This is the soft part of a round vacuum gripper for smooth panels. Depths run down from the underside of the steel plate above it.
- Plate: 56 mm across.
- Clamp below: flat face at 3 mm. A ring of 47 to 49.4 mm diameter and a 6.2 mm pad at each screw rise to 2 mm. Central spigot 33.8 mm across.
- Clamp's rim: 53.8 mm across at 3 mm, with the corner there rounded to 0.8 mm radius, and 54.1 mm at its foot, 11.5 mm down, where it stops the work.
- Six 3.5 mm screw shoulders on a 43 mm circle, from 30 degrees, every 60. Air leaks down their threads. A 2.7 mm pin at 0 degrees on the same circle.
- Lip: 80 mm across, at most 22 mm down, with 4 mm of travel before the stop.
- Pull-off 275 N at -0.7 bar. Panels may be oily, or curved to 200 mm radius.
- 5,000 a year.

The cup must seal at the plate, at six screws and at the work, and bend only where it should. I mould it in polyurethane of 60 Shore A, which stands oil and sheet edges. The mould parts at the lip's upper edge, to keep flash off the sealing face.

The roof is 2.5 mm thick, so the ring and pads squeeze it by 20 percent. Its 3.1 mm holes grip the 3.5 mm shoulders and pass freely over the pin. The 36 mm opening leaves 1.1 mm round the spigot for the squeezed roof to spread.

The upright wall is 4.5 mm thick and clears the rim by 0.2 mm, so the rim backs it under vacuum. Below it the skirt slopes at 30 degrees outside and 23 inside, thinning to a 0.6 mm edge that follows a curve. At 16 mm high, the cup gives 4.5 mm of travel. Whether it holds 275 N needs a pull test.

The part in build123d (millimetres):

```python
"""Cup. Lip on z = 0, relaxed, with the roof at its free thickness."""

from math import radians, tan
from build123d import *

DRAFT = 1
LIP_D = 80
LIP_EDGE = 0.6
LIP_LAND = 0.6
CUP_H = 16
SHOULDER_D = 63
SHOULDER_R = 3
SEAM = 0.1  # fine mould seam under the shoulder
SKIRT_ANGLE = 30
SKIRT_BLEND_R = 6
WALL = 4.5  # reaches in under the plate
ROOF = 2.5
ROOF_CORNER_R = 1.5
INNER_ANGLE = 23  # flatter than the outside, so the skirt thins toward the lip
INNER_BLEND_R = 3  # leaves a stiff heel, which keeps the skirt off the work under pull
ROOF_OPENING_D = 36  # clear of the pilot, so that the squeezed roof can spread inward
ROOF_HOLE_D = 3.1  # tight on a screw's plain shoulder, free on the clocking pin
ROOF_LEAD_IN = 0.4
SCREWS = 6
SCREW_CIRCLE_D = 43
FIRST_SCREW_ANGLE = 30
PIN_AT = (SCREW_CIRCLE_D / 2, 0)
UNDERSIDE = Plane.XY.rotated((180, 0, 0))


def slope(angle):
    return tan(radians(angle))


def screw_circle():
    return PolarLocations(SCREW_CIRCLE_D / 2, SCREWS, FIRST_SCREW_ANGLE)


def corner(section, r, z):
    """The corner of a half section that lies at radius r and height z."""
    return section.vertices().sort_by_distance((r, z, 0))[0]


def knee(top, foot, angle):
    """Where the drafted wall that hangs from top meets the cone that rises from foot at this angle."""
    reach = foot[0] - top[0] - (top[1] - foot[1]) * slope(DRAFT)
    run = reach / (1 - slope(DRAFT) * slope(angle))
    return foot[0] - run, foot[1] + run * slope(angle)


lip, shoulder, opening = LIP_D / 2, SHOULDER_D / 2, ROOF_OPENING_D / 2
mouth, outside, inside = lip - LIP_LAND, shoulder + SEAM, shoulder + SEAM - WALL
seam_z, roof_z = CUP_H - SHOULDER_R, CUP_H - ROOF
outer_knee = knee((outside, seam_z), (lip, LIP_EDGE), SKIRT_ANGLE)
inner_knee = knee((inside, roof_z), (mouth, 0), INNER_ANGLE)
holes = [PIN_AT, *screw_circle()]
with BuildPart() as cup:
    with BuildSketch(Plane.XZ) as section:
        with BuildLine():
            walls = Polyline((shoulder - SHOULDER_R, CUP_H), (opening, CUP_H), (opening, roof_z), (inside, roof_z),
                             inner_knee, (mouth, 0), (lip, 0), (lip, LIP_EDGE), outer_knee, (outside, seam_z),
                             (shoulder, seam_z))
            RadiusArc(walls @ 0, walls @ 1, SHOULDER_R)
        make_face()
        fillet(corner(section, *outer_knee), SKIRT_BLEND_R)
        fillet(corner(section, *inner_knee), INNER_BLEND_R)
        fillet(corner(section, inside, roof_z), ROOF_CORNER_R)
    revolve(axis=Axis.Z)
    # Holes for the screws and the clocking pin, led in from inside the cup
    with Locations(UNDERSIDE.offset(-roof_z)), Locations(*holes):
        CounterSinkHole(ROOF_HOLE_D / 2, ROOF_HOLE_D / 2 + ROOF_LEAD_IN, ROOF, counter_sink_angle=90)

result = cup.part
```
